- Sets a pipette's volume: its height fixes where the plunger rod stops.
- Datum: its foot at full setting, z upward. It travels from 0.8 mm above to 16.8 mm below this.
- Handle: plastic internal thread 8 × 0.8 mm, z 0.8 to 15.3. Above it, 8.2 mm bores up to z 37.2.
- Counter drum: a key 1.4 mm wide, its tip 3.05 mm from the axis, z 15.5 to 22. The screw must turn it at every setting.
- Rod: 3 mm, passes through. Its 4.3 mm collar enters from the top and comes down to 40 mm above the screw's foot, when the screw is at its highest.
- Bush: M5 × 0.5, 5 mm long, enters the foot.
- Plastic thumbwheel: grips z 56.6 to 61.8.
- Slit colour ring under the wheel: bore 6.1, outside 7.6, height 5.4 mm.
- Loads: 0.3 N·m from the wheel; about 450 N upward when the rod snaps back.
- 50,000 a year, indoors.

The screw needs a fine thread, a through bore and features at both ends, so I turn it from free-cutting 303 stainless and mill the keyway.

The bore is 4 mm round the rod. It opens to 4.5 mm from the top down to z 37.8, which is 2.2 mm below the collar's lowest point. The foot is tapped 6 mm deep for the bush.

The keyway is 1.5 mm wide with its floor 2.95 mm from the axis. It runs 39.7 mm up, because at the lowest setting the key's top stands 38.8 mm above the foot. It has to cross the thread, so a 120° bevel takes its edges down to the thread's root. The cut threads then end in ramps and don't scrape the plastic nut.

A 6 mm neck holds the colour ring. In the head, a groove 1.5 mm long and 6 mm across locks the wheel: 450 N over the 19.4 mm² of shoulder that the knurl leaves is 23 MPa. That holds it endways only. On a smooth head, nothing but the plastic's grip would keep the wheel from slipping round under 0.3 N·m. So the head has a rolled straight knurl of 0.6 mm pitch, 0.25 mm deep, z 56.6 to 61.8 on both sides of the groove. I turn it to 7.8 mm first, so that the crests rise to 8 mm. Below the knurl, 0.8 mm of the head stays smooth for the wheel's mould to close on. The torque is 75 N at 4 mm radius, about 2 MPa on the knurl's teeth.

The model, in CadQuery:

```python
"""Adjusting screw. A fine thread, a smooth barrel, a neck for the blue ring, and a grooved and knurled head that the wheel is moulded on."""

from math import radians, tan
import cadquery as cq

SCREW_D = 8
PITCH = 0.8
SPARE_TURNS = 1
OVERRUN = SPARE_TURNS * PITCH
BOSS_END = 24
SCREW_NECK, SCREW_BORE, COUNTERBORE, TOP_BORE_L, FOOT_BORE_L, TAP_L = 6, 4, 4.5, 24, 8, 6
BUSH_D = 5
KEY_W = 1.5
KEY_R = 2.95
KEYWAY_L = 39.7
BEVEL_R = 3
BEVEL_ANGLE = 120
RING_H = 5.5
HUB_L = 6
HUB_GROOVE = (2, 3.5)
HUB_RECESS = 0.8
KNURL_TEETH, KNURL_DEPTH = 42, 0.25
HANDLE_Z = 163.5
WHEEL_Z = 242.5
SCREW_Z = HANDLE_Z + BOSS_END - OVERRUN
BARREL_L, SCREW_L = WHEEL_Z - RING_H - SCREW_Z, WHEEL_Z + HUB_L - SCREW_Z


r, neck, head = SCREW_D / 2, SCREW_NECK / 2, BARREL_L + RING_H
bore, wide, (low, high) = SCREW_BORE / 2, COUNTERBORE / 2, [head + z for z in HUB_GROOVE]
screw = (
    cq.Workplane("XZ")
    .polyline([(BUSH_D / 2, 0), (r - 0.6, 0), (r, 0.6), (r, BARREL_L), (neck, BARREL_L), (neck, head), (r, head),
               (r, low), (neck, low), (neck, high), (r, high), (r, SCREW_L),
               (wide, SCREW_L), (wide, SCREW_L - TOP_BORE_L), (bore, SCREW_L - TOP_BORE_L - 0.1),  # room for the rod's collar
               (bore, FOOT_BORE_L + 0.1), (wide, FOOT_BORE_L), (wide, TAP_L), (BUSH_D / 2, TAP_L)])  # tapped for the bush
    .close()
    .revolve(360, (0, 0, 0), (0, 1, 0))
)

# keyway for the units drum
keyway = cq.Workplane("XZ", origin=(0, KEY_R, 0)).slot2D(2 * KEYWAY_L, KEY_W, 90).extrude(-3)
screw = screw.cut(keyway)

# Its edges are bevelled down to the thread's root, so that the cut threads end in ramps and don't scrape
run, half = KEYWAY_L - KEY_W / 2, 1.5 * tan(radians(BEVEL_ANGLE / 2))
bevel = (
    cq.Workplane("XY")
    .polyline([(0, BEVEL_R), (half, BEVEL_R + 1.5), (-half, BEVEL_R + 1.5)])
    .close()
    .extrude(run)
)
bevel_end = cq.Solid.makeCone(0, half, 1.5, cq.Vector(0, BEVEL_R, run), cq.Vector(0, 1, 0))
screw = screw.cut(bevel).cut(cq.Workplane(obj=bevel_end))

# straight knurl, so that the wheel can't slip round; the head stays smooth below it for the mould to close on
knurl = (
    cq.Workplane("XY", origin=(0, 0, head + HUB_RECESS))
    .polarArray(r, 0, 360, KNURL_TEETH)
    .polygon(4, 2 * KNURL_DEPTH)
    .extrude(HUB_L)
)
screw = screw.cut(knurl)

result = screw
```
